Warm air, at most 0.05 m³/s, leaves a bench chiller through an opening in its right side; the guard over it must stop a 12 mm test finger and come off only with a spanner, for service. Take depth inward from the wall's outer face, y back from the cabinet's front and z up from the bench: the opening is 304 mm wide, centred at y 260, under a 1 mm lintel (underside z 295) with two 17 × 1.6 mm slots at depth 11, y 150 and 370. At the bottom the chassis has its underside at z 16, M4 threads that open downward at depth 18, y 150 and 370, and a rim at depth 7 that rises to z 38; it also earths the guard. Yearly need: 400.

This guard needs a large open area and a fixing that takes a tool. It is turret punched from 1 mm DC01 steel, folded into a pan 303 mm wide, and powder coated. That width leaves 0.5 mm at each end of the opening.

The openings are 9.5 mm square, so a 12 mm finger can't enter. There are 387 of them, or 349 cm², and the air leaves at no more than 0.05 / 0.0349 = 1.4 m/s. The 12.8 mm pitch leaves 3.3 mm webs, and one square tool punches every hole.

The rim is 6.5 mm deep, because the chassis stands only 7 mm behind the face. Two tabs, 16 mm wide, hook up into the lintel, so the top needs no screws. The lower edge becomes a 27 mm sole under the chassis, with two 4.8 mm holes. Bolts go up through it, where a spanner reaches them from the side, and its bare face earths the grille.

CAD program (CadQuery, mm):

```python
"""Right grille. Here x is the brief's y less 260, y is its depth inward, and z is up from the bench."""

import cadquery as cq

SIDES = (-1, 1)
T, CHASSIS_T = 1, 1.5  # panels and chassis, each bent to an inside radius of its thickness
FOOT_H = 15
SEAM = 0.5
SOLE = 27
SIDE_W = 304
SIDE_TOP = 295
GRILLE_RIM, TAB_IN, TAB_W, TAB_H = 6.5, 11, 16, 7
SIDE_FIX = 110
SOLE_SCREW = 18
VENT = 9.5
VENT_PITCH = 12.8
SIDE_VENT_Z = 159
SIDE_BORDER = [".#.###############.#.", "#####################", ".###################."]
RIGHT_VENTS = [*SIDE_BORDER, *["#" * 21] * 13, *SIDE_BORDER[::-1]]
TAP_CLEAR = 4.8
BASE_Z = FOOT_H + T
FLOOR_Z = BASE_Z + CHASSIS_T
BEND = 2 * T  # outside radius of a bend


def vents(rows, z):
    """Middles of the square vents, as (across, up)."""
    return [((c - (len(row) - 1) / 2) * VENT_PITCH, z - (r - (len(rows) - 1) / 2) * VENT_PITCH)
            for r, row in enumerate(rows) for c, mark in enumerate(row) if mark == "#"]


def make_grille(width, top, fix, holes, sole):
    """A shallow pan with its face on y = 0 and two tabs that hook in above."""
    half, low, high = width / 2 - SEAM, FOOT_H, top - SEAM

    # sole, face and top rim
    grille = (
        cq.Workplane("YZ", origin=(BEND - half, 0, 0))
        .moveTo(sole, low)
        .lineTo(BEND, low)
        .tangentArcPoint((0, low + BEND), relative=False)
        .lineTo(0, high - BEND)
        .tangentArcPoint((BEND, high), relative=False)
        .lineTo(GRILLE_RIM, high)
        .lineTo(GRILLE_RIM, high - T)
        .lineTo(BEND, high - T)
        .tangentArcPoint((T, high - BEND), relative=False)
        .lineTo(T, low + BEND)
        .tangentArcPoint((BEND, low + T), relative=False)
        .lineTo(sole, low + T)
        .close()
        .extrude(2 * (half - BEND))
    )

    # side rims
    sides = (
        cq.Workplane("XY", origin=(0, 0, FLOOR_Z))
        .moveTo(-half, GRILLE_RIM)
        .lineTo(-half, BEND)
        .tangentArcPoint((BEND - half, 0), relative=False)
        .lineTo(half - BEND, 0)
        .tangentArcPoint((half, BEND), relative=False)
        .lineTo(half, GRILLE_RIM)
        .lineTo(half - T, GRILLE_RIM)
        .lineTo(half - T, BEND)
        .tangentArcPoint((half - BEND, T), relative=False)
        .lineTo(BEND - half, T)
        .tangentArcPoint((T - half, BEND), relative=False)
        .lineTo(T - half, GRILLE_RIM)
        .close()
        .extrude(high - BEND - FLOOR_Z)
    )
    grille = grille.union(sides)

    # tabs
    back, tip = TAB_IN + T / 2, high - T / 2 + TAB_H
    for x in (-fix - TAB_W / 2, fix - TAB_W / 2):
        tab = (
            cq.Workplane("YZ", origin=(x, 0, 0))
            .moveTo(GRILLE_RIM, high - T)
            .lineTo(back - BEND, high - T)
            .tangentArcPoint((back, high - T + BEND), relative=False)
            .lineTo(back, tip)
            .lineTo(back - T, tip)
            .lineTo(back - T, high - T + BEND)
            .tangentArcPoint((back - BEND, high), relative=False)
            .lineTo(GRILLE_RIM, high)
            .close()
            .extrude(TAB_W)
        )
        grille = grille.union(tab)

    openings = cq.Workplane("XZ").pushPoints(holes).rect(VENT, VENT).extrude(2 * T, both=True)
    return grille.cut(openings)


rows = RIGHT_VENTS

grille = make_grille(SIDE_W, SIDE_TOP, SIDE_FIX, vents(rows, SIDE_VENT_Z), SOLE)
screws = (
    cq.Workplane("XY", origin=(0, 0, FOOT_H))
    .pushPoints([(s * SIDE_FIX, SOLE_SCREW) for s in SIDES])
    .circle(TAP_CLEAR / 2)
    .extrude(2 * T, both=True)
)

result = grille.cut(screws)
```
